Two joint housings of a robot arm need a link between them, 200 a year.

- Each housing ends in a hollow octagonal spigot, 36.8 mm across flats, with its corners cut by 5.4 mm, and 24 mm long. The shoulders of the two face each other 188 mm apart.
- Each spigot has eight M4 threads, two on each main face, 6 or 18 mm from the shoulder and 10 mm either side of the middle.
- Bending reaches 36 N m, in either plane, at the joint's peak torque.
- The forearm folds over this link with its axis 60 mm away, and its own link reaches 20 mm toward it.
- Leads are tied round the outside and get tugged.
- The link's weight counts against what the arm can lift.
- Splashes, crumbs and frequent wiping.

A thin tube over the spigots puts the metal where bending needs it. I choose a 6063 extrusion, 40 mm across flats with a 1.5 mm wall, sawn to 188 mm and drilled in a jig. Its bore is 37 mm, so at nominal size it slides on with 0.1 mm a side and the octagon carries twist. But an extruded bore this wide can come out 0.3 mm small, and at 36.7 mm it doesn't go over a 36.8 mm spigot. So the extrusion must be bought and measured first, and the spigots milled 0.2 mm smaller across flats than its smallest bore.

At 20 mm from its axis, the tube leaves another 20 mm to the folded forearm's tube. The outer corners are cut by 6 mm, so ties and leads don't bear on sharp edges.

The weakest sections are the rows of holes 6 and 18 mm from the ends, where three 4.5 mm holes lie in two opposite faces. About 2,000 mm³ of section modulus is left there: 36,000 / 2,000 = 18 MPa, a small part of the alloy's strength. A thicker wall would only add weight.

Sixteen M4 screws hold the two ends, two in each face, so the joint doesn't rock in either plane. Anodising takes the wiping.

The part in CadQuery (millimetres):

```python
"""Upper arm tube."""

import cadquery as cq

CLEAR = {3: 3.4, 4: 4.5, 5: 5.5, 6: 6.6, 8: 9}
UPPER = 264
LINK, LINK_WALL, LINK_CHAMFER = 40, 1.5, 6
SPIGOT_CHAMFER = 5.4
SPIGOT_ROWS, SPIGOT_SCREW = (6, 18), 10  # along the link from the shoulder, and across it
NECK_END = 38


def octagon(across, corner):
    a, b = across / 2, across / 2 - corner
    return [(a, -b), (a, b), (b, a), (-b, a), (-a, b), (-a, -b), (-b, -a), (b, -a)]


def spigot_holes(half, d, depth):
    """Screws of a spigot that runs along x from the shoulder: two on each face, staggered so that they pass each other."""
    first, second = SPIGOT_ROWS
    faces = (
        ("XY", (0, 0, half), -depth, first, second),
        ("XY", (0, 0, -half), depth, second, second),
        ("XZ", (0, -half, 0), -depth, first, first),
        ("XZ", (0, half, 0), depth, second, first),
    )
    holes = cq.Workplane("XY")
    for plane, origin, inward, a, b in faces:
        holes = holes.add(
            cq.Workplane(plane, origin=origin)
            .pushPoints([(a, SPIGOT_SCREW), (b, -SPIGOT_SCREW)])
            .circle(d / 2)
            .extrude(inward)
            .solids()
        )
    return holes.combine()


UPPER_TUBE_L = UPPER - 2 * NECK_END


def link_tube(length):
    tube = (
        cq.Workplane("YZ")
        .polyline(octagon(LINK, LINK_CHAMFER)).close()
        .polyline(octagon(LINK - 2 * LINK_WALL, SPIGOT_CHAMFER - 0.2)).close()
        .extrude(length)
    )
    holes = spigot_holes(LINK / 2, CLEAR[4], LINK_WALL)
    far_holes = holes.rotate((length / 2, 0, 0), (length / 2, 0, 1), 180)
    return tube.cut(holes).cut(far_holes)


result = link_tube(UPPER_TUBE_L)
```
